Two cable conduits, 31 and 21 mm across, leave the side of a robot's turret and swing as the arm moves. Their cables already carry plugs, so nothing can be threaded over them. This part is the lower half of the port that holds them; the upper half meets it on the level plane through both conduit centres. From the port's centre, the larger conduit lies 14 mm forward and the smaller 21 mm back. The turret offers a flat face 98 mm across round an opening of 70 by 50 mm, with M5 threads at 35 mm radius, 22° either side of straight down. Spatter and grease reach the port. 400 a year.

The port must grip two moving conduits without cutting them, so it is pressed in chloroprene rubber, which stands grease and weather. Parting it through both conduit centres gives two open half-round channels that simply close over the finished cables, and the half leaves its mould without undercuts there.

It is 91 mm across at the turret, enough to cover the 70 mm opening, and 30 mm high, so that each conduit is held over a length and not on an edge. It tapers toward the outer end, which is rounded. The channels are 30 and 20 mm wide, 1 mm less than their conduits. At the conduits' own 31 and 21 mm they would touch the conduits without squeezing them, and a pull could slide these through. Between the two channels 10 mm of rubber remains.

Rubber creeps under a screw head. Each of the two screw holes is therefore 6.2 mm wide, for a 6.6 mm steel sleeve that takes the clamping force. A wide counterbore sinks the heads, and once they are tight only 8 mm of height lies under them: the sleeve's 1 mm flange and 7 mm of rubber. The counterbore's floor is moulded 7.5 mm above the turret's face, so that the flange squeezes the rubber by 0.5 mm. With its floor at 7 mm the rubber would just fill the height that the 8 mm sleeve leaves, and nothing would press it to the turret.

The upper half's designer is asked for the same 30 and 20 mm channels and the same floor at 7.5 mm, so that both halves grip the conduits and are pressed to the turret.

CAD program (build123d, mm):

```python
"""Conduit port, lower half. The origin is the port's centre on the turret's face; x points forward, y up and z out of the turret."""

import math
from dataclasses import dataclass, replace
from build123d import *

FLOOR = Location()
WAY = {"+X": Vector(1, 0, 0), "-X": Vector(-1, 0, 0), "+Y": Vector(0, 1, 0), "-Y": Vector(0, -1, 0), "+Z": Vector(0, 0, 1), "-Z": Vector(0, 0, -1)}
CUT = Mode.SUBTRACT
MIDDLE = (0, 0)
SLEEVE_FLANGE = 1  # of the steel sleeves on which screws tighten where they hold rubber
METRIC = {3: (0.5, 3.4, 5.5, 2.5, 6.5), 4: (0.7, 4.5, 7, 3, 8), 5: (0.8, 5.5, 8.5, 4, 10), 6: (1, 6.6, 10, 5, 11), 8: (1.25, 9, 13, 6, 15),
          10: (1.5, 11, 16, 8, 18), 12: (1.75, 13.5, 18, 10, 20), 14: (2, 15.5, 21, 12, 24), 16: (2, 18, 24, 14, 26)}


def point(axis, at, centre=MIDDLE):
    """The point at this height along an axis; centre gives the other two coordinates, in the order x, y, z."""
    k = "XYZ".index(axis[-1])
    return Vector(*centre[:k], at, *centre[k:])


def polar(radius, angle, centre=MIDDLE):
    return centre[0] + radius * math.cos(math.radians(angle)), centre[1] + radius * math.sin(math.radians(angle))


def bolt_circle(d, count, first=0, centre=MIDDLE, spread=(0,)):
    """Evenly spaced places, or groups of places, on a circle."""
    return tuple(polar(d / 2, first + k * 360 / count + aside, centre) for k in range(count) for aside in spread)


def facing(way, at, centre=MIDDLE, turn=0):
    """The place of a part whose own z points this way."""
    return Plane(point(way, at, centre), x_dir=WAY["+Y" if "X" in way else "+X"], z_dir=WAY[way]).location * Rot(0, 0, turn)


@dataclass(frozen=True)
class Screws:
    """A set of like screws: the way their heads look, the face the heads bear on, their places, size, and the thickness they clamp."""
    name: str
    link: Location
    way: str
    at: float
    spots: tuple
    d: int
    length: float
    grip: float
    sink: float = 0
    kind: str = "ISO4762"
    on: Location = None  # a slanted face or a part in the link, if the places are given on that

    def heads(self):
        return [(self.on or FLOOR) * facing(self.way, self.at, spot) for spot in self.spots]

    def within(self, place):
        """The same screws in the frame of a part that stands at this place in the link."""
        return replace(self, on=place.inverse() * (self.on or FLOOR))

    @property
    def pitch(self):
        return METRIC[self.d][0]

    @property
    def core(self):
        return round(self.d - self.pitch + 0.01, 1)

    @property
    def thread_depth(self):
        return self.length - self.grip + 2 * self.pitch

    @property
    def drill_depth(self):
        return self.thread_depth + 2 * self.pitch


PORT_AT = (82, 392)
PORT_Y = -80
THICK_CONDUIT = 31
THIN_CONDUIT = 21
PORT_HEIGHT, PORT_THICK, PORT_THIN = 30, (14, 0), (-21, 0)
CONDUIT_SQUEEZE = 1  # by which each channel is narrower than its conduit
FLANGE_SQUEEZE = 0.5  # by which the sleeves' flanges press the rubber toward the turret
PORT_SCREWS = Screws("Port screw", FLOOR, "-Y", PORT_Y - 8, bolt_circle(70, 2, 90, PORT_AT, (-22, 22)), 5, 16, 8, PORT_HEIGHT)


def circle(d, centre=MIDDLE):
    return Face(Wire.make_circle(d / 2, Plane((*centre, 0))))


def outline(points):
    """A polygon; a third number at a corner is its radius."""
    runs = []
    for before, corner, after in zip([points[-1], *points], points, [*points[1:], points[0]]):
        here = Vector(*corner[:2])
        if len(corner) < 3 or not corner[2]:
            runs.append([here])
            continue
        back, on = (Vector(*before[:2]) - here).normalized(), (Vector(*after[:2]) - here).normalized()
        half = math.acos(back.dot(on)) / 2
        reach = corner[2] / math.tan(half)
        runs.append([here + back * reach, here + (back + on).normalized() * corner[2] * (1 / math.sin(half) - 1), here + on * reach])
    return closed(runs)


def closed(runs):
    """A face through corners and three-point arcs, with straight lines between them."""
    edges = []
    for run, following in zip(runs, [*runs[1:], runs[0]]):
        if len(run) == 3:
            edges.append(Edge.make_three_point_arc(*run))
        if (run[-1] - following[0]).length > 1e-6:
            edges.append(Edge.make_line(run[-1], following[0]))
    face = Face(Wire(edges))
    return face if face.normal_at().Z > 0 else -face


def level(axis, at):
    return {"X": Plane.YZ.offset(at), "Y": Plane.XZ.offset(-at), "Z": Plane.XY.offset(at)}[axis[-1]]


def pad(sketch, axis, start, end, edges=(0, 0), draft=0, mode=Mode.ADD, place=FLOOR):
    """Extrudes a sketch along an axis; edges are the radii round its two ends."""
    face, way = level(axis, start) * sketch, point(axis, end - start)
    face = face if face.normal_at().dot(way) > 0 else -face
    solid = Solid.extrude_taper(face, way, draft) if draft else Solid.extrude(face, way)
    for radius, k in zip(edges, (0, -1)):
        if radius:
            solid = solid.fillet(radius, solid.faces().sort_by(Axis((0, 0, 0), way))[k].outer_wire().edges())
    add(place * solid, mode=mode)


def spin(profile, place=FLOOR, mode=Mode.ADD):
    """Revolves a profile of (radius, height) about the z of a place."""
    add(place * Solid.revolve(Plane.XZ * outline(profile), 360, Axis.Z), mode=mode)


def drill(screws, profile):
    tool = Solid.revolve(Plane.XZ * outline(profile), 360, Axis.Z)
    add([head * tool for head in screws.heads()], mode=CUT)


def sleeve_profile(screws, inside, top, tight=0, squeeze=0):
    shank, flange, seat = (screws.d + 1.6 - tight) / 2, screws.d + 0.5, squeeze - SLEEVE_FLANGE
    return [(inside / 2, -screws.grip), (shank, -screws.grip), (shank, seat), (flange, seat), (flange, top), (inside / 2, top)]


def clear_for_sleeves(screws, squeeze=0):
    """Holes in rubber, 6 to 7 % under their sleeves; squeeze raises the floor on which the sleeves' flanges press."""
    drill(screws, sleeve_profile(screws, 0, screws.sink, tight=0.4, squeeze=squeeze))


keep = Keep.BOTTOM

with BuildPart() as port:
    spin([(0, 0), (45.5, 0), (45.5, 12, 3), (42, PORT_HEIGHT, 6), (0, PORT_HEIGHT)])
    for d, spot in ((THICK_CONDUIT, PORT_THICK), (THIN_CONDUIT, PORT_THIN)):
        pad(circle(d - CONDUIT_SQUEEZE, spot), "Z", 0, PORT_HEIGHT, mode=CUT)
    clear_for_sleeves(PORT_SCREWS.within(facing("-Y", PORT_Y, PORT_AT)), FLANGE_SQUEEZE)
    split(bisect_by=Plane.ZX, keep=keep)

result = port.part
```
